We need a guide that leads a cable bundle through a turning joint of the robot and gives a rubber shaft seal something smooth to run on. The same piece should serve shoulder and elbow.

Take the seat in the cast aluminium housing as datum. There the housing has a 75 mm bore, 4.5 mm deep at the shoulder and 12.5 mm at the elbow, under an 83 mm recess that is 10 mm deep. The bundle crosses over that recess, under a lid and 13 mm clear of the seat's level, and then drops through the guide. It is 18 mm thick, greased, and swings about as the joint turns ±145°.

The seals are made for a 75 mm shaft. Their lips run 13 mm beyond the seat at the shoulder and 19 mm at the elbow, at up to 560°/s. Dust and oil mist reach the seals. We build 1,600 a year.

The seal lip decides the surface: it needs a round, hard track without a parting line. I turn the bush from 6061 and hard anodise it, leaving the pressed seat bare so that the coat does not change the fit.

The seat is 75.06 mm, a 0.06 mm press in the 75 mm bore. At the shoulder only 4.5 mm of bore holds it, so the seat is 4.5 mm long, and an 81 mm flange, 3 mm thick, sets the depth. It fits the 83 mm recess with 1 mm all round.

The track goes through the 75 mm bore ahead of the seat, so it is smaller. At the seat's 75.06 mm, a 0.05 mm hard coat would bring it to about 75.11 mm. That is 0.11 mm too large, which would score it where the lip runs and widen the bore. I turn the track to 74.85 mm, and it finishes at 74.9 mm over the coat. That passes the bore with 0.1 mm to spare, and lies within the 74.81 to 75 mm (h11) that the seal allows its shaft. A taper 0.5 mm long, between track and seat, leads the seat into the bore.

The body is 23 mm long. With its 1 mm end chamfer the track reaches 22 mm, past the elbow's lip at 19 mm, so one length serves both joints. At 560°/s the lip slides at 9.8 × 0.0375 = 0.37 m/s.

A 69 mm bore leaves a 3 mm wall and gives the 18 mm bundle room to swing. Its edges are broken by 2.5 mm at the flange and 1.5 mm at the far end, where the bundle rubs.

The part in CadQuery (millimetres):

```python
"""Cable bush. Leads the cable bundle through the joint, and is the hard track of the lip seal."""

import cadquery as cq

TIGHT = 0.02
BUSH_D, BUSH_BORE, BUSH_RECESS, BUSH_LENGTH = 75, 69, 83, 23
TRACK_D, SEAT_LENGTH, SEAT_LEAD = 74.9, 4.5, 0.5  # the track is turned to 74.85, and its hard coat brings it to size; the seat stays bare

bore_r = BUSH_BORE / 2
track_r = TRACK_D / 2
seat_r = BUSH_D / 2 + 1.5 * TIGHT
flange_r = BUSH_RECESS / 2 - 1

# Half a section (radius, z), with its corners broken
CABLE_BUSH = [
    (bore_r, -BUSH_LENGTH + 1.5),
    (bore_r + 1.5, -BUSH_LENGTH),
    (track_r - 1, -BUSH_LENGTH),
    (track_r, -BUSH_LENGTH + 1),
    (track_r, -SEAT_LENGTH - SEAT_LEAD),
    (seat_r, -SEAT_LENGTH),
    (seat_r, 0),
    (flange_r - 0.3, 0),
    (flange_r, 0.3),
    (flange_r, 3 - 1),
    (flange_r - 1, 3),
    (bore_r + 2.5, 3),
    (bore_r, 3 - 2.5),
]

result = cq.Workplane("XZ").polyline(CABLE_BUSH).close().revolve(360, (0, 0, 0), (0, 1, 0))
```
